An M5 screw of class 10.9 locks each end stop of a rotary drive to a ring-shaped T-slot, and this piece is its nut. Seen from the shaft axis, the slot opens between radii 19.5 and 25 mm and widens below its lips to 17 and 27.5 mm; that space is 7 mm high. The screw stands at 22.25 mm radius, pulls with 7.5 kN and reaches 6 mm below the lips. These are aluminium with a yield strength of 276 MPa. With the screw eased, the piece has to follow the stop round the slot, yet never turn with the screw. There are two in each drive, so 8,000 a year.

8,000 identical flat pieces with a curved outline suit pressing and sintering: the outline comes from the die, and only the thread is cut. Hardening then protects the thread from repeated tightening.

The piece is a section of a ring, with 0.25 mm of play to the slot's inner and outer walls. It slides round freely, and the walls stop it from turning with the screw.

Its length follows from the aluminium. It overlaps each lip by 2.25 mm; over 27° of arc that makes 19.4 mm² on the inner, smaller one. Half of the 7.5 kN presses there with 193 MPa, under yield. A round nut of the slot's width would turn with the screw.

The thickness is 6 mm, which uses all of the screw's reach and leaves 1 mm below. Both mouths of the hole are chamfered, so either face can lie upward. The corners are rounded by 0.5 mm.

The part in FreeCAD (millimetres):

```python
"""Clamp piece."""

import math

import FreeCAD as App
import Part
from FreeCAD import Vector

LEAD_IN = 0.3
BOSS_D = 39
NECK_D = 34
PILOT_D = 55
RING_BORE = 50
HOLDER_FLANK = 54.5
CLAMP_M = 5
CLAMP_ANGLE = 41
SLOT_R = (BOSS_D + RING_BORE) / 4
CLAMP_SPAN = HOLDER_FLANK - CLAMP_ANGLE  # degrees to each side of the screw
CLAMP_T, CLAMP_PLAY, CLAMP_CORNER = 6, 0.25, 0.5


def polar(radius, angle):
    return Vector(radius * math.cos(math.radians(angle)), radius * math.sin(math.radians(angle)), 0)


def sector(inner, outer, start, end):
    """A piece of a ring about the origin, between two angles."""
    middle = (start + end) / 2
    edges = [
        Part.LineSegment(polar(inner, start), polar(outer, start)).toShape(),
        Part.Arc(polar(outer, start), polar(outer, middle), polar(outer, end)).toShape(),
        Part.LineSegment(polar(outer, end), polar(inner, end)).toShape(),
        Part.Arc(polar(inner, end), polar(inner, middle), polar(inner, start)).toShape(),
    ]
    return Part.Face(Part.Wire(edges))


def clamp_outline():
    """About the screw; the shaft lies toward -x. The slot's two walls keep it from turning with the screw."""
    arc = sector(NECK_D / 2 + CLAMP_PLAY, PILOT_D / 2 - CLAMP_PLAY, -CLAMP_SPAN, CLAMP_SPAN)
    return arc.translated(Vector(-SLOT_R, 0, 0))


piece = clamp_outline().translated(Vector(0, 0, -CLAMP_T / 2)).extrude(Vector(0, 0, CLAMP_T))
corners = [e for e in piece.Edges if e.BoundBox.ZLength > CLAMP_T / 2]
piece = piece.makeFillet(CLAMP_CORNER, corners)

piece = piece.cut(Part.makeCylinder(CLAMP_M / 2, CLAMP_T + 2, Vector(0, 0, -CLAMP_T / 2 - 1)))
sink_r = CLAMP_M / 2 + LEAD_IN
for side in (1, -1):
    # 90 degree countersink: as deep as its radius
    sink = Part.makeCone(sink_r, 0, sink_r, Vector(0, 0, side * CLAMP_T / 2), Vector(0, 0, -side))
    piece = piece.cut(sink)

result = piece
Part.show(result)
```
